A robot's battery pack lies between its deck and a plate above, and must neither rattle nor take hard knocks when the vehicle drops off a step. This part goes underneath it.

- The pack measures 68 × 168 × 25 mm and weighs 590 g.
- Deck and upper plate are 36 mm apart. A soft sheet, 4 mm thick, is already fixed under the upper plate.
- A frame that keeps the pack from sliding is glued on top of this part, and needs a border of at least 4 mm all round the pack.
- Four posts, 7.5 mm in diameter, stand at 42 mm to either side of the pack's centre, 97 mm ahead of it and 93 mm behind.
- The deck is flat and clean here.
- One a year.

The pack needs a soft bed that also takes up the height left over. Between the plates, 36 − 25 − 4 leaves 7 mm. I make the pad 8 mm thick, so closing the upper plate squeezes the foam by 1 mm and holds the pack without a strap.

Foam sheet cut by laser needs no tool. The outline is 76 × 178 mm, which gives the locating frame a border of 4 mm at the sides and 5 mm at the ends. It also stays inside the posts, whose inner sides are 76.5 mm apart. The corners are rounded to 3 mm.

There are no holes or pockets: the deck is flat under it, and the whole face is free for glue. The pack's weight spreads over most of its underside, 5.8 N on some 90 cm², so it hardly sinks in.

The part in build123d (millimetres):

```python
"""Battery pad."""

from build123d import *

PAD_W = 76
PAD_L = 178
PAD_T = 8


def sheet(width, y0, y1, corner, thickness, holes, windows):
    """A flat plate under z = 0 with round holes {d: points} and windows."""
    with BuildSketch() as flat:
        with Locations((0, (y0 + y1) / 2)):
            RectangleRounded(width, y1 - y0, corner)
        for d, points in holes.items():
            with Locations(*points):
                Circle(d / 2, mode=Mode.SUBTRACT)
        for x, y, w, length in windows:
            with Locations((x, y)):
                RectangleRounded(w, length, 3, mode=Mode.SUBTRACT)
    extrude(flat.sketch, -thickness)


with BuildPart() as part:
    sheet(PAD_W, -PAD_L / 2, PAD_L / 2, 3, PAD_T, {}, [])

result = part.part
```
